Behind a side panel of a transfer cart sit the hydraulic valve block and the pump controller. They need a support between two upright frame plates whose faces are 1,028 mm apart. Twenty a year.

Datum is the middle of that gap: x runs from plate to plate, y toward the cart's middle. At the support's height each frame plate has a window, which opens at about y = 66 and runs on toward the cart's middle. The controller, 240 x 150 mm and 2.5 kg, takes M6 screws at x = -382 and -158, y = ±67. The block, 420 x 90 mm and about 11 kg with its valves, takes M8 screws at x = -28 and 368, y = ±33. An M6 earth stud is pressed in at x = 470, y = 50.

Staff work a hand pump on the block in an emergency, pushing with perhaps 300 N. Stay within y = ±120. Hoses and hands pass close by.

Units and hand force come to about 440 N. Taken at the middle of a simply supported 1,028 mm span, that is 113 Nm. A flat plate 200 mm wide and 8 mm thick then sees 53 MPa, which mild steel carries easily, so no folded edges are needed.

The 8 mm also gives the M6 and M8 screws a full thread without loose nuts underneath. The plate fills the gap from face to face so that both ends can be welded to the frame, each over about 160 mm, from the outer corner to the window; the last 34 mm stand free in the window. Its 200 mm depth leaves 25 mm beside the controller.

It is laser-cut with 6 mm corners, and the threads are tapped on the welded frame. Hands and hoses meet its outline, so those edges are broken 0.3 mm on both faces, by hand.

The part in build123d (millimetres):

```python
"""Valve shelf. From cross member to cross member along X, with the cart's middle toward +Y."""

from build123d import *

BAY = 1040  # between the middle cross members
WEB_T = 12
GIRDER_W = 150
GIRDER_X = 290
GIRDER_IN = GIRDER_X - GIRDER_W / 2
SHELF_T = 8
SHELF_W = 2 * GIRDER_IN
VALVE_SHELF_W = 200
BEARER_L = BAY - WEB_T
MANIFOLD = (420, 90, 70)
MANIFOLD_AT = (170, 0)
FRAME_EARTH_AT = (470, 50)
PHASES = {"U": -16, "V": 0, "W": 16}
UNITS = {
    "Travel driver": dict(size=(300, 200, 85), at=(0, 130), screw=6,
                          ends={**{f"motor {w} {phase}": (-100, y + off) for w, y in ((1, 10), (2, -60)) for phase, off in PHASES.items()}, "encoder 1": (-68, 10), "encoder 2": (-68, -60),
                                "plus": (20, 70), "minus": (-20, 70), "minus out": (-15, -84), "bus": (115, -84), "release": (85, 70), "release out": (85, -84)}),
    "Steering driver": dict(size=(280, 130, 65), at=(0, -100), screw=6,
                            ends={**{f"{hand} motor {phase}": (side * (80 - off), -10) for hand, side in (("right", -1), ("left", 1)) for phase, off in PHASES.items()},
                                  "right encoder": (-40, -10), "left encoder": (40, -10), "plus": (15, 30), "minus": (-15, 30), "bus": (0, -45), "bus out": (115, 45), "release": (85, 45)}),
    "Pump controller": dict(size=(240, 150, 70), at=(-270, 0), screw=6, ends={"plus": (-30, 50), "minus": (-60, 50), "bus": (-90, 50), "motor": (70, 50), "valves": (90, 12), "sensors": (90, -28)}),
    "Charger": dict(size=(320, 480, 170), at=(0, 40), screw=6, ends={"plus": (60, -200), "minus": (-60, -200), "interlock": (110, -200), "mains": (-100, 190)}),
    "Isolator": dict(size=(104, 90, 50), at=(372, 10), screw=5, ends={"in": (24, 30), "out": (-24, 30)}),
    "Fuse block": dict(size=(110, 60, 50), at=(258, 40), screw=5, ends={"in": (28, 0), "out": (-28, 0), "charger": (0, -18), "converter": (0, 18)}),
    "Steering fuse": dict(size=(90, 56, 50), at=(165, -45), screw=5, ends={"in": (0, -14), "front": (-15, 16), "rear": (15, 16)}),
    "Mains breaker": dict(size=(90, 50, 60), at=(-385, -45), screw=5, ends={"in": (-14, -10), "out": (14, 16)}),
    "Contactor": dict(size=(90, 70, 50), at=(150, 40), screw=5, ends={"in": (20, 0), "out": (-20, 0), "coil": (0, 24)}),
    "Power block": dict(size=(170, 70, 50), at=(-95, 30), screw=5,
                        ends={"in": (60, 10), "rear": (45, -18), "charger": (15, -18), "pump": (-15, -18), "front": (-45, -18), "converter": (-60, 18), "steering": (25, 0)}),
    "Converter": dict(size=(170, 48, 45), at=(-280, 100), screw=5, ends={"minus": (-55, 0), "plus": (55, 0), "out": (20, 0)}),
    "Breaker block": dict(size=(70, 48, 70), at=(32, 100), screw=5, ends={"in": (10, 0), "out": (-10, 0)}),
    "Safety controller": dict(size=(170, 48, 70), at=(-95, 100), screw=5,
                              ends={"in": (-57, 0), "front": (-38, 0), "rear": (-19, 0), "bus": (0, 0), "coil 1": (19, 0), "coil 2": (38, 0), "charger": (57, 0)}),
    "Vehicle controller": dict(size=(230, 44, 45), at=(190, 103), screw=5, ends={"bus": (-80, 0), "display": (-40, 0), "key": (50, 0), "pump": (85, 0)}),
}
UNIT_SCREW_IN = 8
EDGE_BREAK = 0.3  # on cut edges that hands or cables meet, dressed by hand


def corners(x, y):
    return [(-x, -y), (x, -y), (x, y), (-x, y)]


def unit_screws(name):
    width, length, _ = UNITS[name]["size"]
    x, y = width / 2 - UNIT_SCREW_IN, length / 2 - UNIT_SCREW_IN
    return corners(x, y) if length > 100 else [(-x, 0), (x, 0)]


def moved(points, by):
    return [(x + by[0], y + by[1]) for x, y in points]


MANIFOLD_HOLES = corners(MANIFOLD[0] / 2 - 12, MANIFOLD[1] / 2 - 12)
PUMP_CONTROLLER_HOLES, CHARGER_HOLES = (moved(unit_screws(name), UNITS[name]["at"]) for name in ("Pump controller", "Charger"))


def shelf(near, far, *patterns, width=SHELF_W):
    """A plate that carries units, with each (diameter, holes)."""
    with BuildPart() as plate:
        with BuildSketch():
            with Locations((0, (near + far) / 2)):
                RectangleRounded(width, far - near, 6)
        extrude(amount=SHELF_T)
        for diameter, holes in patterns:
            with Locations(*holes):
                Hole(diameter / 2)
    return plate.part


with BuildPart() as plate:
    add(shelf(-VALVE_SHELF_W / 2, VALVE_SHELF_W / 2, (6, PUMP_CONTROLLER_HOLES), (8, moved(MANIFOLD_HOLES, MANIFOLD_AT)), (6, [FRAME_EARTH_AT]), width=BEARER_L))
    chamfer([edge for face in plate.faces().filter_by(Axis.Z) for edge in face.outer_wire().edges()], EDGE_BREAK)

result = plate.part
```
